Lid for a 64 x 42 controller box, corner radius 3.5; 4,000 a year. Origin: centre of the lid's underside, z up, x toward the plugs.

- It rests on four lands at (±27.8, ±16.8), with 2.2 mm tapping screws; a gasket lies round them and along the rim. The box's inside begins 2 from its edge.
- Two M12 x 1 connector shells screw in at (18, ±10), thread 4 long, carrying the pull of cables. Their inserts are 9.1 across.
- Heat: a driver chip 4.4 x 9.7 at (−11.5, 3.2), top z −6.5, under a pad squeezed to 1.1; brake resistors, 11 x 6.3 in all, at (−12, 13.9), top z −7, pad squeezed to 0.7. The pads are 3 W/mK; the resistors give 27 W in bursts.
- Earth spring at (9.4, 10): contact at z −2.7. The lid is painted, but this spot stays bare metal.
- Cable loops need room to z 5 from x 8 to 28.
- With the shells standing 12.5 proud, stay under z 36.

The lid is heat sink, earth and connector panel at once, so it is metal: die-cast A380, with only screw seats and plug threads machined.

Two bosses hang down to the hot parts, to z −5.4 over the driver and −6.3 over the resistors, which leaves exactly the squeezed pads. Over the driver that gap costs 0.0011 / (3 x 43e-6) = about 8.5 K/W. A post at (9.4, 10) meets the earth spring.

The top is 5 high in front and rises to 10.4 under the plugs, where the roof is 4 thick for a full thread and the cables have room below. With the shells the top is at z 22.9. A ramp joins the two levels, and the sides slope by 7°.

Ribs along all four sides drop inside the box's walls with 0.2 of play and place the lid before the screws go in. The screw heads sink in 4.9 counterbores to a seat at z 2.7, so short screws serve the high end too.

The model, in CadQuery:

```python
"""Lid."""

import cadquery as cq

AXIS_Z = 28.5
DRAFT = 1.5
CORE_DRAFT = 3
MOTOR_W = 42
BOX_L, BOX_W, BOX_H, BOX_R, BOX_WALL = 64, 42, 13.3, 3.5, 2
LAND_H = 0.8
BOX_Z = AXIS_Z + MOTOR_W / 2
LID_Z = BOX_Z + BOX_H + LAND_H
LID_LOW, LID_HIGH, LID_RAMP, LID_TAPER, LID_EDGE = 5, 10.4, (2, 7.5), 7, 2
LID_SCREWS = [(i * 27.8, j * 16.8) for i in (-1, 1) for j in (-1, 1)]
LID_SEAT = 2.7
LID_COUNTERBORE = 4.9
LID_WALL = 3.3
LID_ROOF = 4
M12_X = 18
M12_Y = 10
M12_D = 12
BOARD_Z = 4.9
BOARD_T = 1.6
BOARD_TOP = BOX_Z + BOARD_Z + BOARD_T
DRIVER_AT = (-11.5, 3.2)
DRIVER_SIZE = (4.4, 9.7, 1.1)
PAD_GAP = 1.1
BRAKE_AT = (-12, 13.9)
BRAKE_SIZE = (3.2, 6.3, 0.6)
BRAKE_GAP = 0.7
EARTH_AT = (9.4, 10)
EARTH_GAP = BOARD_Z


def mirrored(half):
    """The whole outline from the half at positive x."""
    return [*half, *[(-x, y) for x, y in reversed(half)]]


def pad(length, width, radius):
    return cq.Sketch().rect(length, width).vertices().fillet(radius)


def over_ramp(low, high):
    """All that lies above the lid's stepped top."""
    foot, head = (LID_RAMP[0], low), (LID_RAMP[1], high)
    points = [(-BOX_L, low), foot, head, (BOX_L, high), (BOX_L, 2 * LID_HIGH), (-BOX_L, 2 * LID_HIGH)]
    profile = (
        cq.Sketch()
        .polygon([*points, points[0]])
        .vertices(cq.selectors.NearestToPointSelector((*head, 0)))
        .fillet(3)
        .reset()
        .vertices(cq.selectors.NearestToPointSelector((*foot, 0)))
        .fillet(4)
        .reset()
    )
    return cq.Workplane("XZ").placeSketch(profile).extrude(BOX_W, both=True)


def lid_hollow():
    """The room in the lid"""
    a, b = BOX_L / 2 - LID_WALL, BOX_W / 2 - LID_WALL
    x, y = (v - 3.8 for v in LID_SCREWS[3])
    points = mirrored([(x, -b), (x, -y), (a, -y), (a, y), (x, y), (x, b)])
    inner = cq.selectors.BoxSelector((-x - 1, -y - 1, -1), (x + 1, y + 1, 1))
    profile = (
        cq.Sketch()
        .polygon([*points, points[0]])
        .vertices(-inner)
        .fillet(1)
        .reset()
        .vertices(inner)
        .fillet(2)
        .reset()
    )
    return (
        cq.Workplane("XY")
        .placeSketch(profile)
        .extrude(LID_HIGH, taper=CORE_DRAFT)
        .cut(over_ramp(LID_LOW - BOX_WALL, LID_HIGH - LID_ROOF))
        .faces()
        .filter(lambda f: 0.02 < f.normalAt().z < 0.1)
        .edges()
        .filter(lambda e: e.BoundingBox().zmin > 1)
        .fillet(0.6)
    )


def lid_casting():
    sink_end = BOARD_TOP + DRIVER_SIZE[2] + PAD_GAP - LID_Z
    brake_end = BOARD_TOP + BRAKE_SIZE[2] + BRAKE_GAP - LID_Z
    lid = (
        cq.Workplane("XY")
        .placeSketch(pad(BOX_L, BOX_W, BOX_R))
        .extrude(LID_HIGH + 1, taper=LID_TAPER)
        .cut(over_ramp(LID_LOW, LID_HIGH))
        .faces()
        .filter(lambda f: 0.05 < f.normalAt().z < 0.2)
        .edges()
        .filter(lambda e: e.BoundingBox().zmin > 1)
        .fillet(LID_EDGE)
        .cut(lid_hollow())
    )

    # Pilot ribs, the bosses that take the heat of driver and brake resistors, and the earth spring's post
    rib = LID_WALL - BOX_WALL - 0.2
    inset = LID_WALL - rib / 2
    for s in (-1, 1):
        lid = lid.union(
            cq.Workplane("XY", origin=(0, s * (BOX_W / 2 - inset), 0))
            .rect(44, rib)
            .extrude(-LAND_H - 1, taper=DRAFT)
        )
        lid = lid.union(
            cq.Workplane("XY", origin=(s * (BOX_L / 2 - inset), 0, 0))
            .rect(rib, 22)
            .extrude(-LAND_H - 1, taper=DRAFT)
        )
    x, y = DRIVER_AT
    driver_boss = (
        cq.Workplane("XY", origin=(x, y, LID_LOW - BOX_WALL))
        .placeSketch(pad(5.4, 10.6, 1))
        .extrude(sink_end - LID_LOW + BOX_WALL, taper=CORE_DRAFT)
    )
    x, y = BRAKE_AT
    brake_boss = (
        cq.Workplane("XY", origin=(x, y - 0.4, LID_LOW - BOX_WALL))
        .placeSketch(pad(11.8, 4.8, 1))
        .extrude(brake_end - LID_LOW + BOX_WALL, taper=CORE_DRAFT)
    )
    post_top = LID_HIGH - LID_ROOF + 0.5
    earth_post = (
        cq.Workplane("XY", origin=(*EARTH_AT, post_top))
        .circle(4.4 / 2)
        .extrude(-(LID_Z + post_top - BOARD_TOP - EARTH_GAP), taper=CORE_DRAFT)
    )
    return lid.union(driver_boss).union(brake_boss).union(earth_post)


result = (
    lid_casting()
    .copyWorkplane(cq.Workplane("XY", origin=(0, 0, LID_HIGH)))
    .pushPoints(LID_SCREWS)
    .cboreHole(2.5, LID_COUNTERBORE, LID_HIGH - LID_SEAT)
    .pushPoints([(M12_X, s * M12_Y) for s in (-1, 1)])
    .hole(M12_D, LID_ROOF)
)
```
